- Four of these hold a mechanism's front plate parallel to its outer plate, with 56 mm clear between them.
- Datum: the outer plate's front face. That plate is 5 mm thick with 8.2 mm holes.
- Behind it, three positions meet a pillar end tapped M8, 17 mm deep. The fourth has an M8 nut, 6.8 mm high.
- The front plate is also 5 mm thick, with 9 mm holes. An M8 × 16 bolt comes through each from outside.
- Worst load: a handle forced against its lock pushes the front plate sideways with 4.3 kN, slightly off centre, so one position takes up to 1.3 kN.
- The front plate comes off for service while the rest stays together.
- Dry indoor room; 8,000 a year.

For service, each pillar must stay put when the front bolt is undone. One end is therefore an M8 stud and the other is tapped M8, 17 mm deep.

The stud projects 14 mm: 5 mm through the plate and 9 mm into the thread behind, or through the 6.8 mm nut. A 6 mm relief next to the shoulder lets the pillar pull up square.

The body is 16 mm in diameter and 56 mm long. A 1.3 kN side load bends each end with 1,300 × 28 = 36 N·m. Tightened to 6 kN, the smaller seat, 7.5 mm in radius at the chamfered front end, resists 6,000 × 7.5 = 45 N·m before the pillar tips. The relief then carries 6,000/28.3 = 212 MPa.

Two flats, 13 mm across, take a spanner. Free-cutting steel suits a piece that is all turning and threads.

CAD program (CadQuery, mm):

```python
"""Front pillar.

z = 0 is the stud's tip, 14 mm behind the outer plate's front face; z runs toward the front plate.
"""

import cadquery as cq

EDGE = 0.5
PLATE = 5
OUTER_Y = -393
FRONT_Y = -454
END_TAP, THREAD_EDGES = {"tap": 8, "depth": 17}, (1, EDGE)
FRONT_PILLAR = [(8, 11.5), (6, 2.5), (16, OUTER_Y - PLATE - FRONT_Y)]
PILLAR_FLATS = [(13, 2, 28, 46)]

(thread_d, thread_length), (neck_d, neck_length), (body_d, body_length) = FRONT_PILLAR

piece = (
    cq.Workplane("XY")
    .circle(thread_d / 2)
    .extrude(thread_length)
    .faces("<Z")
    .edges()
    .chamfer(THREAD_EDGES[0])
    .faces(">Z")
    .workplane()
    .circle(neck_d / 2)
    .extrude(neck_length)
    .faces(">Z")
    .workplane()
    .circle(body_d / 2)
    .extrude(body_length)
    .faces(">Z")
    .edges()
    .chamfer(THREAD_EDGES[1])
)

for across, count, z0, z1 in PILLAR_FLATS:
    flats = (
        cq.Workplane("XY", origin=(0, 0, z0))
        .rarray(across + 40, 1, count, 1)
        .rect(40, 60)
        .extrude(z1 - z0)
    )
    piece = piece.cut(flats)

result = piece.faces(">Z").workplane().hole(END_TAP["tap"], END_TAP["depth"])
```
